Carries a turning cup holder at the end of a lift. The datum is the cup's vertical axis; distances run back from it, in mm.

- Holder: turns in a 6805 bearing (25 × 37 × 7) let into the top.
- Its gear wheel lies below the arm and meets a pinion 54 back.
- Gear motor on top: centre 61 back, six M3 threads on a 31 circle, one of them straight back, that take 3 mm of screw at most, and a 12 mm boss round the pinion's shaft.
- Lift plate: upright, from 93 to 103 back, with M5 threads in its top edge 25 either side.
- Upper bearing block of the lift's screw: its front is 105 back, and the raised arm stands right before it.
- A gear guard below (M4) and a motor cover above (M3 into the sides) are fixed to the arm.
- It passes a slot reaching 57 to each side and 57 ahead.
- Load: a hand presses down on the holder with 100 N.
- Splashes of ice cream. 200 a year.

A flat aluminium plate can carry everything here. The bearing sets its thickness: a 7 mm seat over a 3 mm shoulder makes 10 mm. The plate is laser-cut to 96 × 152 mm, which leaves 9 mm to the slot on each side and ahead and 1 mm to the lift's bearing block behind, and the bearing seat is then bored.

At the lift plate, 100 N × 93 mm bends a section of 96 × 10 mm to about 6 MPa. The joint is the harder case. The arm tips over the plate's front edge, only 5 mm from the two M5 screws, so each takes about 930 N. They carry that, but must be properly tightened.

The motor's M3 × 12 screws come from below. Their heads are sunk 0.5 mm under the face, so 2.5 mm of thread enters the gearbox, inside its 3 mm limit. Four M4 threads near the edges take the guard, and M3 threads in the sides the cover.

The part in OpenSCAD (millimetres):

```openscad
// Arm.

$fn = 96;
eps = 0.01;

CLEAR_3 = 3.4;  // clearance holes by thread
CLEAR_5 = 5.5;
SINK_3 = 6.8;  // countersinks by thread
Z_TO_CUP = 120;
SEAT_H = 18;
CARRIAGE_H = 28;
AXIS_H = 29;
SEAT_6805 = [36.98, 34];
WIDTH_6805 = 7;
SLIDE_H = SEAT_H + CARRIAGE_H;
ARM_T = 10;
ARM_HALF = 48;
ARM_BACK = 104;
ARM_BOLT = 25;
LIFT_PLATE = [70, 10];
MODULE = 1.5;
PINION_TEETH = 18;
WHEEL_TEETH = 54;
SPIN_CENTRES = MODULE * (PINION_TEETH + WHEEL_TEETH) / 2;
SPIN_OFF = 7;
GUARD_BOLTS = [[-41, -41], [41, -41], [-41, 83], [41, 83]];
COVER_BOLTS = [54, 72];

// Rotations that turn z to each direction
UP = [0, 0, 0];
DOWN = [180, 0, 0];
LEFT = [0, -90, 0];
RIGHT = [0, 90, 0];

function polar(r, angle) = [r * cos(angle), r * sin(angle)];

function circle_of(d, count, start = 0) =
    [for (k = [0 : count - 1]) polar(d / 2, start + k * 360 / count)];

function level(points, z) = [for (p = points) [p[0], p[1], z]];

// Holes with their mouths at the points, on a face that looks along up.
module holes(d, points, depth, up = UP, sink = 0) {
    for (p = points)
        translate(p) rotate(up) {
            translate([0, 0, -depth])
                cylinder(h = depth + eps, d = d);
            if (sink > 0)
                translate([0, 0, -(sink - d) / 2])
                    cylinder(h = (sink - d) / 2 + eps, r1 = d / 2, r2 = sink / 2 + eps);
        }
}

module rounded(size, radius, centre = [0, 0]) {
    translate(centre)
        offset(r = radius)
            square([size[0] - 2 * radius, size[1] - 2 * radius], center = true);
}

module lead_in(d, z) {
    translate([0, 0, z - 0.4])
        cylinder(h = 0.4 + eps, r1 = d / 2, r2 = d / 2 + 0.4 + eps);
}

module bearing_seat(seat, z, depth, through) {
    holes(seat[0], [[0, 0, z]], depth);
    lead_in(seat[0], z);
    holes(seat[1], [[0, 0, z]], through);
}

SPIN_BOLTS = [for (p = circle_of(31, 3, 90)) [p[0], SPIN_CENTRES + SPIN_OFF + p[1]]];
SPIN_SUNK = 0.5;  // the heads lie so far under the face: the gearbox takes 3 mm of screw at most
ARM_BOLTS = [for (s = [-1, 1]) [s * ARM_BOLT, Z_TO_CUP + AXIS_H - SLIDE_H - LIFT_PLATE[1] / 2]];
THROUGH = ARM_T + eps;

module arm() {
    difference() {
        linear_extrude(ARM_T)
            rounded([2 * ARM_HALF, ARM_HALF + ARM_BACK], 6, [0, (ARM_BACK - ARM_HALF) / 2]);
        bearing_seat(SEAT_6805, ARM_T, WIDTH_6805, THROUGH);
        holes(12.5, [[0, SPIN_CENTRES, ARM_T]], THROUGH);
        holes(CLEAR_5, level(ARM_BOLTS, ARM_T), THROUGH);
        holes(CLEAR_3, level(SPIN_BOLTS, 0), THROUGH, DOWN, SINK_3 + 2 * SPIN_SUNK);
        holes(4, level(GUARD_BOLTS, ARM_T), THROUGH);
        for (side = [[-1, LEFT], [1, RIGHT]])
            holes(3, [for (y = COVER_BOLTS) [side[0] * ARM_HALF, y, ARM_T / 2]], 8, side[1]);
    }
}

arm();
```
